- Smooth bent tube that keeps paint hoses off turning gears in a robot's hollow wrist.
- Datum: the point where two joint axes cross. The hoses turn through 70° there.
- Each leg runs inside a hollow gear with a 58.6 mm bore, which turns round it at up to 750°/s.
- Along the short leg the next liner starts 36.5 mm from the datum; along the long leg, room ends at 89 mm.
- An O-ring in each gear seals against grease, 31.5 mm out on the short leg and 76 mm on the long. It runs on a thin steel sleeve, 57.4 mm bore, 58 mm outside, 9 mm long, glued to the liner.
- Hoses need a 50 mm passage.
- Light rubbing only; grease outside, 10 to 40 °C.
- Two per robot, so 600 a year.

A thin tube with a sharp corner, two unequal legs and stepped ends needs a mould with two sliding cores, one drawn straight out along each leg, which is dear for 600 a year. Sintered PA12 needs no core and no tool. Tumbling smooths it for the hoses.

The bore is 55 mm. Outside, 57.8 mm leaves 0.4 mm of air to the gears all round, so the wall is 1.4 mm; it carries only the hoses' rubbing. At the corner both legs merge in a ball, which keeps the full bore through the bend.

The legs are 36 and 88.5 mm long, 0.5 mm short of their neighbours so that ends never touch.

Both ends are stepped down to 57.2 mm. The steel sleeves slide on from the ends against a shoulder, which puts them under the O-rings, and 0.1 mm all round is left for glue. Sintering holds only about ±0.3 mm on these sizes, which could use up that gap and the one between two liners' ends. So the ends are sintered at the full 57.8 mm and 0.5 mm too long, then milled to 57.2 mm and to length, with a plug in the bore to stiffen the wall. Printed nylon itself would be too rough a track for a seal.

The model, in OpenSCAD:

```openscad
// Elbow liner.

$fn = 180;

BEND_LENGTH = 125;
SLANT = 70;  // between neighbouring wrist axes
CORNER = [180 - SLANT, 0, 0];  // from the short leg's axis to the long leg's; the inside of the bend is toward -y

LINER_R = 29;
LINER_WALL = 1.5;
LINER_SEAT_R = LINER_R - 0.1;
LINER_LEG = 36;
LINER_GAP = 0.5;
LINER_SEALS = [31.5, 76];
LINER_TRACK = [57.4, 2 * LINER_R, 9];

r = LINER_SEAT_R;
bore = LINER_R - LINER_WALL;
long = BEND_LENGTH - LINER_LEG - LINER_GAP;
seat = LINER_TRACK[0] / 2 - 0.1;
half = LINER_TRACK[2] / 2;

// Two arms on the axes of a corner, round a ball; each is given by its half section beyond the ball.
module bent_tube(r, first, second) {
    sphere(r);
    arm(r, first);
    rotate(CORNER) arm(r, second);
}

module arm(r, profile) {
    rotate_extrude() polygon(concat([[0, 0], [r, 0]], profile));
}

// The half section of an arm, stepped in to the seat from the seal's track to the end.
function seated(z, leg) = [[r, z - half], [seat, z - half], [seat, leg], [0, leg]];

module room() {
    bent_tube(bore,
        [[bore, LINER_LEG + 1], [0, LINER_LEG + 1]],
        [[bore, long + 1], [0, long + 1]]);
}

difference() {
    bent_tube(r, seated(LINER_SEALS[0], LINER_LEG), seated(LINER_SEALS[1], long));
    room();
}
```
